We need the left half of a microscope head's housing, 2,500 a year. It keeps dust out and is seen by every customer, but carries nothing.

The datum is the head's middle plane and the zoom shaft's axis, which crosses it. A bush round the shaft holds the cover: a 34 mm shoulder ends 52 mm from the middle plane, an M30 thread follows, and a nut seats at 54.5 mm. The zoom dial needs a fixed mark 23.5 mm from the axis, 45 degrees up toward the front.

The lower edge lies 21.5 mm below the axis, over an arm 50 mm wide on this side. Swinging parts inside reach 52 mm from the middle plane, 51 to 55 mm above the axis. From there they lean outward, up to a corner 55.9 mm from the middle plane, 89 mm above the axis and 55 mm in front of it. An upright camera tube, 50 mm across, stands in the middle plane 18 mm in front of the axis.

At the seam, the right half has a lip 2 mm long, lying 1.4 to 2.5 mm under the outer surface. Toward the eyepieces, a snap-on frame closes the opening; its hooks catch 10 mm behind it.

A large curved shell with no load is a job for moulded ABS, coloured through so that it needs no paint. The wall is 2.5 mm, which also fills the space between the bush's shoulder and the nut. The nut then clamps the cover round a 30.2 mm hole, with no screw to be seen.

The flank leans outward as it rises, which clears the swinging parts by 1 mm. Where the shell rounds over above it, their top corner would come within 0.1 mm of a plain wall at the widest eye spacing, and a moulding of this size may be off by more. So the inside is sunk by 0.5 mm there, over a spot 8 mm across, which gives the corner 0.6 mm of air and leaves a 2 mm wall. The walls round the flank taper by 3 degrees and the shell opens toward the middle plane, so it comes straight off its core.

Along the seam, the inside is cut back over 2 mm and leaves a 1.2 mm skin. It covers the other half's lip with 0.2 mm of play, so dust has no straight way in.

Two ledges take the frame's hooks. They are 1.5 mm thick at the seam and, for draft, grow to 2.5 mm at the outer wall. That is as thick as the wall itself, so they will leave sink marks outside, and the mould must be given a fine matt texture there to hide them. Half a collar of 50.6 mm bore rises round the camera tube, with 0.3 mm of air. A small raised dot marks the dial's setting, and the flank has a shallow sunk panel.

The part in CadQuery (millimetres); the model still lacks the matt texture:

```python
"""Left cover, on the -x side. The origin lies in the middle plane, 235 mm below the zoom shaft's axis and 45 mm in front of it; z points up and -y to the front."""

from math import cos, hypot, radians, sin, tan
import cadquery as cq

SKIN = 2.5

STAGE = 35
SEAM = 213
LEAN, VIEW = 5.5, 35
ZOOM_AT = cq.Vector(0, 45, 235)
INDEX = 225
HOUSING_Z = STAGE + 259.5 * cos(radians(LEAN))
SIGHT = cq.Vector(0, -cos(radians(VIEW)), sin(radians(VIEW)))
PORT_Y = 27
COVER_SIDE = [(-48, 200), (-53.5, 227, 14), (-41, 245, 12), (-74, 314), (-42, 366), (12, 346, 70), (42, 311, 14), (45, 286, 40), (56, 260, 12), (74, 249, 12), (74, 200)]
FLANK = cq.Plane((50, 0, SEAM), (0, 1, 0), (1, 0, -0.085))
CHEEK = cq.Plane((59, -27.5, 317), (0.2, 1, 0), (1, -0.2, -0.11))
CROWN = cq.Plane((60.5, -23.5, 325), (-0.13, 1, 0), (1, 0.13, 0.33))
PANEL, PANEL_OUTLINE = cq.Plane((53.75, 0, 257), (0, 1, 0), (1, 0, -0.072)), [(-8, -3), (-27, 66, 8), (60, 37), (60, -3)]  # sunk into the flank, and fading out downward
SURROUND = cq.Plane(cq.Vector(0, 0, HOUSING_Z) + SIGHT * 63, (1, 0, 0), SIGHT)
CATCHES = (-25, 29)
CATCH_DEPTH = 10
COVER_X = 54.5
LAP = 2


def prism(plane, points, height, taper, widen=0):
    """A polygon of (x, y) or (x, y, corner radius), widened, then raised from a plane and narrowing by the taper."""
    wire = cq.Wire.makePolygon([cq.Vector(p[0], p[1], 0) for p in points], close=True)
    if widen:
        wire = wire.offset2D(widen, "intersection")[0]
    face = cq.Face.makeFromWires(wire)
    for p in points:
        if len(p) > 2:
            corner = min(face.Vertices(), key=lambda v: hypot(v.X - p[0], v.Y - p[1]))
            face = face.fillet2D(p[2] + widen, [corner])
    solid = cq.Solid.extrudeLinear(face, cq.Vector(0, 0, height), taper)
    return cq.Workplane(obj=solid.moved(plane.location))


def block(x0, x1, y0, y1, z0, z1):
    return cq.Workplane("XY").box(x1 - x0, y1 - y0, z1 - z0, centered=False).translate((x0, y0, z0))


def peg(at, d, x0, x1, taper=0):
    """Round about the x direction, d across at x0, narrowing toward x1."""
    end = d / 2 - abs(x1 - x0) * tan(radians(taper))
    return (
        cq.Workplane("XY", origin=at.toTuple())
        .polyline([(x0, 0), (x0, d / 2), (x1, end), (x1, 0)])
        .close()
        .revolve(360, (0, 0, 0), (1, 0, 0))
    )


def trimmed(body, plane, inset=0):
    """What lies behind the plane."""
    return body.cut(cq.Workplane(plane).workplane(offset=-inset).rect(1000, 1000).extrude(500))


def head_form(inset):
    """The right half of the head, inset from its outside."""
    flank = block(-20, 120, -140, 200, 120, 440)
    for plane in (CHEEK, CROWN):
        flank = trimmed(flank, plane, inset)
    cheek_at = cq.Vertex.makeVertex(*CHEEK.origin.toTuple())
    ridge = min(flank.edges().vals(), key=lambda e: e.distance(cheek_at))
    flank = flank.newObject([ridge]).fillet(60 - inset)
    flank = trimmed(flank, FLANK, inset)
    flank = (
        flank.faces(cq.selectors.ParallelDirSelector(FLANK.zDir))
        .edges()
        .filter(lambda e: e.Center().z > 125 and e.Center().y < 199)
        .fillet(12 - inset)
    )

    right = block(0, 120, -140, 200, 120, 440)
    side_plane = cq.Plane.named("YZ", origin=(-inset / sin(radians(3)), 0, 0))
    form = prism(side_plane, COVER_SIDE, 115, 3).intersect(right).intersect(flank)
    sides = [f for f in form.faces().vals() if f.normalAt().x > 0.8]
    rim = [
        e
        for e in form.edges().vals()
        if sum(any(e.isSame(other) for other in f.Edges()) for f in sides) == 1
        and e.Center().z > 205
        and SURROUND.toLocalCoords(e.Center()).z < 2
    ]
    form = form.newObject(rim).fillet(5 - inset)
    form = form.union(peg(ZOOM_AT, 41 - 2 * inset, COVER_X - inset, 44, -12))
    # collar for the port
    collar = (
        cq.Workplane("XY", origin=(0, PORT_Y, 255))
        .circle(55.6 / 2 - inset)
        .extrude((380 if inset else 334) - 255)
    )
    return form.union(collar).intersect(right)


def cover_shell():
    inside = head_form(SKIN)
    cover = head_form(0).cut(inside)

    # hollow for the swinging parts' top corner, 0.5 deep
    corner_at = ZOOM_AT + cq.Vector(0, -55, 89)
    cover = cover.cut(peg(corner_at, 8, 54, 60, 1.5).intersect(inside.translate((0.5, 0, 0))))

    # the panel is drawn at its wide, outer end
    panel_top = cq.Plane(PANEL.origin + PANEL.zDir * 3, (0, 1, 0), PANEL.zDir * -1)
    outline = [(p[0], -p[1], *p[2:]) for p in PANEL_OUTLINE]
    cover = cover.cut(prism(panel_top, outline, 3, 20, widen=3 * tan(radians(20))))

    # ledges for the surround's hooks
    within = head_form(1)
    ledge_end = cq.Plane(SURROUND.origin + cq.Vector(60, 0, 0), SURROUND.yDir, (-1, 0, 0))
    widen = 60 * tan(radians(0.6))
    for v in CATCHES:
        ledge = (
            cq.Workplane(ledge_end)
            .center(v * 1.3, CATCH_DEPTH - 0.85)
            .rect(abs(v) * 0.6 + 2 * widen, 1.5 + 2 * widen)
            .extrude(60, taper=0.6)
        )
        cover = cover.union(ledge.intersect(within))

    cover = cover.cut(peg(ZOOM_AT, 30.2, 40, 60))
    # index for the zoom dial
    index_at = ZOOM_AT + cq.Vector(0, sin(radians(INDEX)), -cos(radians(INDEX))) * 23.5
    cover = cover.union(peg(index_at, 3, 52, 55, 8))
    cover = cover.intersect(block(0.15, 70, -90, 90, SEAM + 0.5, 400))
    return trimmed(cover, SURROUND)


# The right half laps under the left
lap = head_form(1.2).intersect(block(0, LAP, -90, 90, SEAM, 400))
result = cover_shell().cut(lap).mirror("YZ")
```
